- Rotary plug of a hand valve in a dosing pump. It sends the flow to the outlet or, turned 90°, back to the bottle.
- Datum: plug axis, z = 0 at the outlet port, positive toward the handle.
- Seat in a PTFE block: 1:10 taper, 8 mm across at z = 0, wider toward the handle. An 8 mm bore there grows about 0.05 mm from 10 to 30 °C.
- Ports: feed 1.8 mm from above at z = -5; outlet 2 mm in front and return 2.5 mm below, both at z = 0.
- Handle side: a fixed boss with a 9.2 mm hole ends at z = 20.8. The handle has a D-shaped socket, 5.9 mm across and 4.75 mm over its flat, 5 mm deep, to be pressed on a 6 mm stub.
- Other side: a spring of 7.2 mm bore stands on the block at z = -11. It pushes a screwed-on M4.5 x 0.75 cap outward with about 14 N at z = -19.
- O-rings 5.5 x 1 and 7 x 1 are in stock.
- 1 bar; water, ethanol, dilute acids and alkalis, solvents.
- 1,500 a year.

A seat that grows with warmth would leak or bind on a cylindrical plug. This plug has the seat's 1:10 taper from z = -10 to 8, and the spring keeps drawing it in. Its shoulder stands 0.7 mm beyond the boss, so handle and plug can sink that far, worth 0.07 mm on diameter.

I turn it in PCTFE, which resists the reagents and is harder than the PTFE seat. Without friction, 14 N on the 16 mm² that the grooved cone shows endwise presses it home with 0.9 MPa, against 0.1 MPa of liquid.

A groove at z = -5 takes the feed at any angle. One milled channel, 2 mm wide, leads from it to z = 0 and faces either port. About 4 mm of cone then parts it from the other, and at least 2.75 mm parts the groove from that port. An O-ring near each end, squeezed 16 to 18%, keeps liquid off spring and handle.

Beyond z = 8 the plug stays 8.8 mm across; a cone carried on to the shoulder would be over 10 mm and jam in the boss. The 6.8 mm stem passes through the spring. The stub's flat sets the handle in line with the channel.

The part in build123d (millimetres):

```python
"""Selector plug."""

from math import radians, tan
from build123d import *

SMALL_RING = (5.5, 1)
LARGE_RING = (7, 1)
GLAND_W = 1.4
PLUG_Y = -4
PLUG_D = 8
PLUG_TAPER = 1 / 10
PORT_D = 2
OUTLET_AT = (-5, PLUG_Y)
PLUG_ENDS, PLUG_SHOULDER, STUB_D, STUB_FLATS = (-19, 26.3), 21.5, 6, 4.8
PLUG_CONE = (-10, 8)
PLUG_STEM = 6.8
FEED_ROOT, CAP_M, CAP_L = 4.8, (4.5, 0.75), 6
PLUG_GROOVES = [(-8.3, GLAND_W, SMALL_RING[0]), (OUTLET_AT[0], 2, FEED_ROOT), (6.4, GLAND_W, LARGE_RING[0])]  # middle, width, root: O-ring, feed, O-ring
CUT = Mode.SUBTRACT


def peg(d, start, end, draft=0.0):
    """A pin along z, d across at its start, that narrows toward its end by the draft."""
    pin = Plane((0, 0, start), z_dir=(0, 0, end - start))
    length = abs(end - start)
    return Solid.make_cone(d / 2, d / 2 - length * tan(radians(draft)), length, pin) if draft else Solid.make_cylinder(d / 2, length, pin)


def spun(outline, bore=0.0):
    """An outline of (r, z) turned about z, round a plain bore."""
    with BuildPart() as body:
        with BuildSketch(Plane.XZ):
            Polygon((bore / 2, outline[0][1]), *outline, (bore / 2, outline[-1][1]), align=None)
        revolve(axis=Axis.Z)
    return body.part


def make_tube(d, bore, length):
    with BuildPart() as tube:
        with BuildSketch():
            Circle(d / 2)
            Circle(bore / 2, mode=CUT)
        extrude(amount=length)
    return tube.part


def groove(middle, width, root):
    return Pos(Z=middle - width / 2) * make_tube(root + 8, root, width)


def taper(*places):
    """The selector's cone as (r, z)."""
    return [((PLUG_D + PLUG_TAPER * z) / 2, z) for z in places]


PLUG = [(PLUG_STEM / 2 - 0.3, PLUG_ENDS[0]), (PLUG_STEM / 2, PLUG_ENDS[0] + 0.8), (PLUG_STEM / 2, PLUG_CONE[0] - 0.3), *taper(*PLUG_CONE), (taper(PLUG_CONE[1])[0][0], PLUG_SHOULDER),
        (STUB_D / 2, PLUG_SHOULDER), (STUB_D / 2, PLUG_ENDS[1] - 0.4), (STUB_D / 2 - 0.4, PLUG_ENDS[1])]
CAP_TAP, CAP_DRILL = PLUG_ENDS[0] + CAP_L + 1.2, PLUG_ENDS[0] + CAP_L + 2.6

with BuildPart() as plug:
    add(spun(PLUG))
    add([groove(*sizes) for sizes in PLUG_GROOVES], mode=CUT)
    add([peg(CAP_M[0], PLUG_ENDS[0], CAP_TAP), peg(CAP_M[0] - CAP_M[1], PLUG_ENDS[0], CAP_DRILL)], mode=CUT)
    with BuildSketch(Plane.YZ.offset(FEED_ROOT / 2)):  # leads from the feed groove to the port that the handle points at
        with Locations((0, OUTLET_AT[0] / 2)):
            SlotCenterToCenter(-OUTLET_AT[0], PORT_D, rotation=90)
    extrude(amount=PLUG_D, mode=CUT)
    add(Pos(STUB_FLATS - STUB_D / 2, -PLUG_D, PLUG_SHOULDER) * Solid.make_box(PLUG_D, 2 * PLUG_D, PLUG_D), mode=CUT)

result = plug.part
```
